A satellite's ground stand ends in a round aluminium shell, 852 mm inside and 4 mm thick, and this part finishes its lower end and joins it to a transport trolley. The trolley's arm bears on the underside, flush with the shell's lower edge, and holds it with twelve M8 screws from below on a 792 mm circle, the first 15 degrees from the datum. It carries about 320 kg of satellite and stand indoors, the middle must stay open for at least 300 mm for access to an engine nozzle, and one is needed a year.

The trolley's screws come from below, so the foot itself must hold their threads. A flat ring does that and leaves the middle open. I cut it by laser from 12 mm aluminium 5052, which welds well to the shell; 12 mm gives an M8 screw one and a half diameters of thread.

The outside is 851.7 mm, 0.15 mm a side under the shell's bore, so the rolled shell can be closed round it before welding. The bore is 760 mm. That leaves 12 mm of metal between each threaded hole and the inner edge, and drops the material further in, which would carry nothing.

At 320 kg each of the twelve screw positions sees about 260 N. The laser leaves the twelve screw holes out; they are drilled 6.8 mm and tapped after welding, so that heat can't pull them off the trolley's circle, and the ring is painted with the stand.

CAD program (build123d, mm):

```python
"""Pedestal foot."""

import math
from build123d import *

SHELL_GAP = 0.15  # a side: a rolled shell is sprung to its rings with its seam still open, and the seam is welded last
PEDESTAL_R = 430
PEDESTAL_WALL = 4
PEDESTAL_FOOT_BORE, PEDESTAL_FOOT_T, TROLLEY_BOLTS = 380, 12, (396, 12, 15)  # M8, for the arm of the trolley


def polar(radius, angle):
    return radius * math.cos(math.radians(angle)), radius * math.sin(math.radians(angle))


def circle_of(radius, number, first):
    return [polar(radius, first + 360 * k / number) for k in range(number)]


def holes(points, d):
    """Round holes in the open sketch."""
    if points:
        with Locations(*points):
            Circle(d / 2, mode=Mode.SUBTRACT)


def flat_ring(outer, inner, t, *patterns):
    with BuildPart() as ring:
        with BuildSketch():
            Circle(outer)
            holes([(0, 0)] if inner else [], 2 * inner)
            for pattern, d in patterns:
                holes(circle_of(*pattern), d)
        extrude(amount=t)
    return ring.part


result = flat_ring(PEDESTAL_R - PEDESTAL_WALL - SHELL_GAP, PEDESTAL_FOOT_BORE, PEDESTAL_FOOT_T, (TROLLEY_BOLTS, 8))
```
